Inside a robot's base the cable bundle comes down from a turning joint and must be held still before it reaches the connectors. This part holds it, standing on the connector plate.

Take the point midway between two M5 threads in the plate as datum; the threads are 18 mm apart, and the plate is 5 mm thick.

- The bundle is 21.5 mm thick and runs square to the plate. Its axis passes 31 mm to one side of the line through the threads.
- It is tied 92 mm above the plate with an ordinary cable tie.
- A snagged bundle may pull with 70 N, towards or away from the threads.
- Damp air, no direct splash.
- 1,500 robots a year, one in each.

An angle with one bend reaches the tie point: a 30 mm foot on the plate and a 100 mm arm that stands 20 mm from the screw line. The bundle lies against the arm's outer face, which puts its axis at 20 + 10.75, close to 31 mm. The arm runs on 8 mm past the tie.

Width is 32 mm, so the two holes of 5.5 mm, 18 mm apart, keep 4 mm of metal outside them.

The pull bends the stay hardest in the foot, at the line of the holes, where 32 − 11 = 21 mm of width is left: 70 N × 92 mm / (21 × 3² / 6) = 204 MPa. That is below the 235 MPa of mild steel. Sheet of 2 mm would see 460 and fold.

The blank is laser-cut and bent once to a 3 mm inside radius. Zinc plating is enough for damp air.

The model, in CadQuery:

```python
"""Cable stay. The cable bundle is tied to the outer face of its arm"""

import cadquery as cq

CLEAR = {3: 3.4, 4: 4.5, 5: 5.5, 6: 6.6, 8: 9, 10: 11, 12: 13.5}


def grid(us, vs):
    return [(u, v) for u in us for v in vs]


PLATE = 3
STAY = (30, 100, 32)
STAY_TOE = 10
STAY_BOLTS = (5, grid((-9, 9), (0,)))
size = STAY
thick = PLATE
m, places = STAY_BOLTS

foot, arm, wide = size
heel = STAY_TOE - foot
stay = (
    cq.Workplane("YZ")
    .polyline([
        (heel, 0),
        (STAY_TOE, 0),
        (STAY_TOE, thick),
        (heel + thick, thick),
        (heel + thick, arm),
        (heel, arm),
    ])
    .close()
    .extrude(wide / 2, both=True)
    .edges("|X and <Y and <Z")
    .fillet(2 * thick)
    .edges(cq.selectors.NearestToPointSelector((0, heel + thick, thick)))
    .fillet(thick)
)
holes = cq.Workplane("XY").pushPoints(places).circle(CLEAR[m] / 2).extrude(thick)

result = stay.cut(holes)
```
